Job: hold a floating heat sink down on a module cage, press it on the module, and come off with a small hand blade. 300,000 a year.

Datum: the cage roof's top face, at the middle of the sink.
- The sink is 18.7 mm wide. Two grooves cross it 8 mm either side of the middle, 2.5 wide, with floors 0.65 above the datum. Pins up to 4 high leave lanes 5 wide over them.
- A module lifts the sink by 0.45, at times 0.75. Travel must end before 1 mm.
- Force on the sink: some with the port empty, and no more than 15 N at 0.45 lift.
- The cage's side walls are 19.25 apart outside. Each has two catches facing down, 2.8 below the datum and 10.25 either side of the middle, 2.5 wide, 1.2 high and standing out 0.35. Upward-facing stops lie under them, 4.1 below the datum.
- Overall width is limited to 22 mm.
- Service: -40 to +85 °C.

Two lanes across the sink call for two spring bars, and the catches call for a rail on each side. I make all of it from one blank of 0.25 stainless 301 in a progressive die.

Each bar is 2.1 wide, so it fits its groove with 0.2 either side. It rises over a knee at the rail and slopes down to a 2.5 flat at mid-width. Left free, that flat would lie 0.15 below the groove's floor, so the sink is pressed even with no module in. I estimate 3 N then and 13 N at 0.45 lift, where the bars are bent four times as far, to be tested. The knees meet the sink's side edges after 0.81 of travel and stop it.

The rails lie 0.025 off the walls. Windows 3 x 1.5 drop over the catches, and the rails' lower edges then stand 0.2 above the stops. A 4 mm tab in the middle of each rail flares out 20 degrees, so a blade behind it can pull the rail off its catches.

CAD program (FreeCAD, mm):

```python
"""Spring clip.

x runs across the cage, y up and z along it. The datum, the roof's top face at the middle of the sink, is at (0, 9.7, 0).
"""

import FreeCAD as App
import Part
from FreeCAD import Vector
from math import atan2, copysign, cos, degrees, radians, sin, sqrt

T = 0.25
CORNER_R = 0.2
PORT_W = 18.75
ROOF_Y = 9.7
LAP = 0.025  # play between sheets that lie on each other
WALL_X = PORT_W / 2 + T
EAR_X = WALL_X + LAP
GROUP_PITCH = 16
GROOVE_H = 0.65
CLIP_T, CLIP_R, RAIL_L, RAIL_LOW, RAIL_TOP, KNEE_Y = 0.25, 1, 25.8, 5.8, 9.35, 10.45
BAR_W, BARS = 2.1, (-GROUP_PITCH / 2, GROUP_PITCH / 2)
PAD_W, PRELOAD = 2.5, 0.15  # the flat where a bar presses on the sink, and how far the sink bends it
GUIDE_W, GUIDE_Z = 3.5, 4.25
GUIDE_TOP = 10.4
RELEASE_W, RELEASE_Y, RELEASE_L, RELEASE_FLARE = 4, 8, 1.1, 20  # a blade behind this tab frees the rail
CATCHES = (-10.25, 10.25)
CATCH_Y = 6.9
CATCH_HOLE = (1.5, 3)


def bent_strip(start, heading, steps, thickness):
    """Section of a strip whose middle runs from start through (straight, bend angle, inside radius) steps."""
    here = (*start, radians(heading))
    legs = []  # begin, point on the way (arcs only) and end, each as x, y, heading
    for straight, angle, radius in steps:
        if straight:
            x, y, way = here
            end = (x + straight * cos(way), y + straight * sin(way), way)
            legs.append((here, None, end))
            here = end
        if angle:
            x, y, way = here
            r = copysign(radius + thickness / 2, angle)
            cx, cy = x - r * sin(way), y + r * cos(way)
            via, end = [
                (cx + r * sin(a), cy - r * cos(a), a)
                for a in (way + radians(angle) / 2, way + radians(angle))
            ]
            legs.append((here, via, end))
            here = end

    def skin(station, side):
        x, y, way = station
        return Vector(x - side * sin(way), y + side * cos(way), 0)

    def skin_edge(begin, via, end, side):
        if via:
            return Part.Arc(skin(begin, side), skin(via, side), skin(end, side)).toShape()
        return Part.LineSegment(skin(begin, side), skin(end, side)).toShape()

    half = thickness / 2
    first = legs[0][0]
    edges = [skin_edge(begin, via, end, -half) for begin, via, end in legs]
    edges.append(Part.LineSegment(skin(here, -half), skin(here, half)).toShape())
    edges += [skin_edge(end, via, begin, half) for begin, via, end in reversed(legs)]
    edges.append(Part.LineSegment(skin(first, half), skin(first, -half)).toShape())
    return Part.Face(Part.Wire(edges))


def extrude_centred(section, width):
    """Extrude a section in the XY plane to width, half of it on each side."""
    return section.translated(Vector(0, 0, -width / 2)).extrude(Vector(0, 0, width))


def patch(y0, y1, z0, z1):
    """A rectangle of rail sheet between two pairs of sizes."""
    return Part.makeBox(CLIP_T, y1 - y0, z1 - z0, Vector(-EAR_X - CLIP_T, y0, z0))


def edges_along_x(shape):
    """The edges that run through the thickness of the rail sheet."""
    return [e for e in shape.Edges if e.BoundBox.XLength > CLIP_T / 2]


def bar_steps():
    """A bar from rail to rail: over the knee, down a slope to the pad, and up again."""
    across = EAR_X - CLIP_R - PAD_W / 2
    up = ROOF_Y + GROOVE_H - PRELOAD + CLIP_T + CLIP_R - KNEE_Y
    radii = 2 * CLIP_R + CLIP_T
    slope = sqrt(across**2 + up**2 - radii**2)
    dip = degrees(atan2(radii, slope) - atan2(up, across))
    return [(0, -90 - dip, CLIP_R), (slope, dip, CLIP_R), (PAD_W, dip, CLIP_R), (slope, -90 - dip, CLIP_R)]


def release_slot(z, relief):
    """A round-bottomed relief slot beside the release tab."""
    x = -EAR_X - CLIP_T
    r = relief / 2
    low, high = RELEASE_Y - relief / 4, RELEASE_Y + relief / 4
    bottom = Part.Arc(Vector(x, low, z - r), Vector(x, low - r, z), Vector(x, low, z + r)).toShape()
    sides = Part.makePolygon([
        Vector(x, low, z + r),
        Vector(x, high, z + r),
        Vector(x, high, z - r),
        Vector(x, low, z - r),
    ])
    return Part.Face(Part.Wire([bottom] + sides.Edges)).extrude(Vector(CLIP_T, 0, 0))


def make_rail():
    """A rail: legs of the bars, two guides for the sink, the gap for the release tab between them, two windows."""
    gap = GUIDE_Z - GUIDE_W / 2
    rail = patch(RAIL_LOW, RAIL_TOP, -RAIL_L / 2, RAIL_L / 2)
    uprights = [patch(RAIL_TOP, KNEE_Y, z - BAR_W / 2, z + BAR_W / 2) for z in BARS]
    for z in (-GUIDE_Z, GUIDE_Z):
        uprights.append(patch(RAIL_TOP, GUIDE_TOP, z - GUIDE_W / 2, z + GUIDE_W / 2))
    rail = rail.multiFuse(uprights).removeSplitter()
    rail = rail.cut(patch(RELEASE_Y, RAIL_TOP, -gap, gap)).removeSplitter()
    corners = [
        e
        for e in edges_along_x(rail)
        if min(abs(e.CenterOfMass.y - KNEE_Y), abs(e.CenterOfMass.y - RELEASE_Y)) > 0.01
    ]
    rail = rail.makeFillet(CORNER_R, corners)
    relief = gap - RELEASE_W / 2
    for z in (-(RELEASE_W + relief) / 2, (RELEASE_W + relief) / 2):
        rail = rail.cut(release_slot(z, relief))
    for z in CATCHES:
        window = patch(CATCH_Y, CATCH_Y + CATCH_HOLE[0], z - CATCH_HOLE[1] / 2, z + CATCH_HOLE[1] / 2)
        rail = rail.cut(window.makeFillet(T / 2, edges_along_x(window)))
    return rail.removeSplitter()


middle = -EAR_X - CLIP_T / 2
tab = bent_strip((middle, RELEASE_Y), 90, [(0, RELEASE_FLARE, CLIP_R), (RELEASE_L, 0, 0)], CLIP_T)
side = make_rail().fuse(extrude_centred(tab, RELEASE_W)).removeSplitter()
clip = side.fuse(side.mirror(Vector(0, 0, 0), Vector(1, 0, 0)))
bar = extrude_centred(bent_strip((middle, KNEE_Y), 90, bar_steps(), CLIP_T), BAR_W)
for z in BARS:
    clip = clip.fuse(bar.translated(Vector(0, 0, z)))

result = clip.removeSplitter()
Part.show(result)
```
